Users pass probe leads and gas lines of up to 20 mm through the back wall of a -80 °C freezer. Each passage needs a lining that keeps the wall's insulating foam out while it is shot in, and gives a clean bore afterwards.

Measure from the wall's inner face. The wall is 130 mm thick, with thin metal sheet on both faces. Both sheets have a 28.2 mm hole on the same axis. The lining is glued to the outer sheet before the foam is shot in. A silicone bung closes each end: its body tapers from 25.4 to 24.4 mm over 18 mm, and its 34 mm flange has to seat on the lining's end, not on the sheet.

One end sits at room temperature, the other at -80 °C, and the lining should carry next to no heat between them. Each freezer has two, so 4,000 a year.

Heat decides the material. A tube of 28 mm outside and 25 mm inside has 125 mm² of section. In PVC it passes 125e-6 x 0.17 x 105 / 0.134 = 0.02 W; in stainless steel it would pass about 1.6 W.

The outside fits the 28.2 mm holes with 0.1 mm all round, close enough to hold back foam. The bore grips the bung partway along its taper and passes a 20 mm line with room to spare.

At 134 mm long, the tube stands 2 mm proud of each face, so the flange seats on it. A plain tube has nothing to stop it sliding, so it must be held 2 mm proud while the glue at the outer sheet sets. Cooling shortens it by about 0.5 mm, and it still stands proud. It is plain tube sawn square to length.

CAD program (CadQuery, mm):

```python
"""Port sleeve.

z = 0 is the end in the chamber, 2 mm in front of the wall's inner face; z runs outward through the wall.
ROOM_BACK and DEPTH are the wall's inner and outer faces, measured from the cabinet's front.
"""

import cadquery as cq

DEPTH = 740
ROOM_BACK = 610
PORT_BORE = 25
PORT_D = 28
PORT_PROUD = 2
PORT_L = DEPTH - ROOM_BACK + 2 * PORT_PROUD

result = (
    cq.Workplane("XY")
    .circle(PORT_D / 2)
    .circle(PORT_BORE / 2)
    .extrude(PORT_L)
)
```
